At the foot of a ladder the two rails spread by 14° each, and this lowest rung hangs between them on a bracket at either end, carrying 1,470 N anywhere along its length, up to 17.5° off square to the tread, outdoors. Each bracket has two ears 28.6 mm apart inside, with 5.2 mm holes for a 5 mm rivet 169.2 mm from the rung's middle; its base slopes with the rail, 9 mm beyond the rivet's axis measured square to the base, with 2 mm bends into the ears and a rivet head 9 mm across and 1.3 mm high standing 8.5 mm above the rung's axis. The tread must be at least 20 mm deep, and the year's need is 40,000.

The rivets let the ends turn, so the whole moment falls on the middle: 1,470 x 338.4 / 4 = 124 Nm. A 28 mm square extrusion in 6061-T6, with 2.5 mm tread walls and 1.3 mm sides, has a modulus of about 1,300 mm³ with the ladder leaning, and sees 96 MPa. That is high for repeated loading, so this piece belongs in the first cycle test.

The ends are sawn at 14° to follow the brackets. A square cut would either foul the base at one edge or leave a wide gap at the other. The mitre stays 1.3 mm off the base, clear of its bends, and the rivet head fits in that gap, in front of the open tube. On its axis the rung is 354 mm long. One 5.2 mm hole runs through both side walls at each end, 7.7 mm from the cut, about one and a half rivet diameters. Sawing and drilling are all it needs.

The part in CadQuery (millimetres):

```python
"""Bottom rung. Its ends are mitred to the flare. Z runs along it from its middle, and +X points down the ladder."""

from math import cos, radians, sin, tan
import cadquery as cq

PITCH = 280
RUNG_AT = [PITCH / 2 + k * PITCH for k in range(4)]
SPAN = 320  # between the rails' centres
RAIL_T = 25.5
FLARE = 14
FLARE_AT = 845
RUNG, RUNG_R = 28, 5
TREAD_WALL, RUNG_SIDE = 2.5, 1.3  # the metal lies in the two tread faces, which take the bending
TREAD_COUNT, TREAD_PITCH, TREAD_W, TREAD_DEEP = 4, 4.5, 3, 0.4  # serrations on both tread faces
RUNG_RIVET_HOLE = 5.2
SHEET = 2
EAR_HOLE_AT = 11
END_GAP = 1.3  # the rung's end stays clear of the bracket's bends
BRACKET_AT = (RUNG_AT[3] - FLARE_AT - (RAIL_T / 2 + EAR_HOLE_AT) * sin(radians(FLARE))) / cos(radians(FLARE))
BOTTOM_PIN = SPAN / 2 + BRACKET_AT * sin(radians(FLARE)) - (RAIL_T / 2 + EAR_HOLE_AT) * cos(radians(FLARE))
BOTTOM_END = BOTTOM_PIN + (EAR_HOLE_AT - SHEET - END_GAP) / cos(radians(FLARE))


def square(size):
    """The rung's rounded square at a given size."""
    return cq.Sketch().rect(size, size).vertices().fillet(RUNG_R + (size - RUNG) / 2).reset()


def rung_bore(size):
    """The hollow of a rung of that outside size."""
    return (
        cq.Sketch()
        .rect(size - 2 * TREAD_WALL, size - 2 * RUNG_SIDE)
        .vertices()
        .fillet(RUNG_R - RUNG_SIDE + (size - RUNG) / 2)
        .reset()
    )


# diamonds centred on the tread faces, half of each cuts a serration
serrations = (
    cq.Sketch()
    .rarray(RUNG, TREAD_PITCH, 2, TREAD_COUNT)
    .polygon([(0, TREAD_W / 2), (-TREAD_DEEP, 0), (0, -TREAD_W / 2), (TREAD_DEEP, 0), (0, TREAD_W / 2)])
    .reset()
)

# side view of the rung between its mitres, wider than the rung
rise = RUNG * tan(radians(FLARE))
mitred = (
    cq.Workplane("XZ")
    .polyline([
        (-RUNG, -(BOTTOM_END - rise)),
        (RUNG, -(BOTTOM_END + rise)),
        (RUNG, BOTTOM_END + rise),
        (-RUNG, BOTTOM_END - rise),
    ])
    .close()
    .extrude(RUNG, both=True)
)

rivet_holes = (
    cq.Workplane("XZ")
    .pushPoints([(0, BOTTOM_PIN), (0, -BOTTOM_PIN)])
    .circle(RUNG_RIVET_HOLE / 2)
    .extrude(RUNG, both=True)
)

length = BOTTOM_END + RUNG
rung = (
    cq.Workplane("XY")
    .placeSketch(square(RUNG))
    .extrude(length, both=True)
    .cut(cq.Workplane("XY").placeSketch(rung_bore(RUNG)).extrude(length, both=True))
    .cut(cq.Workplane("XY").placeSketch(serrations).extrude(length, both=True))
    .intersect(mitred)
    .cut(rivet_holes)
)

result = rung
```
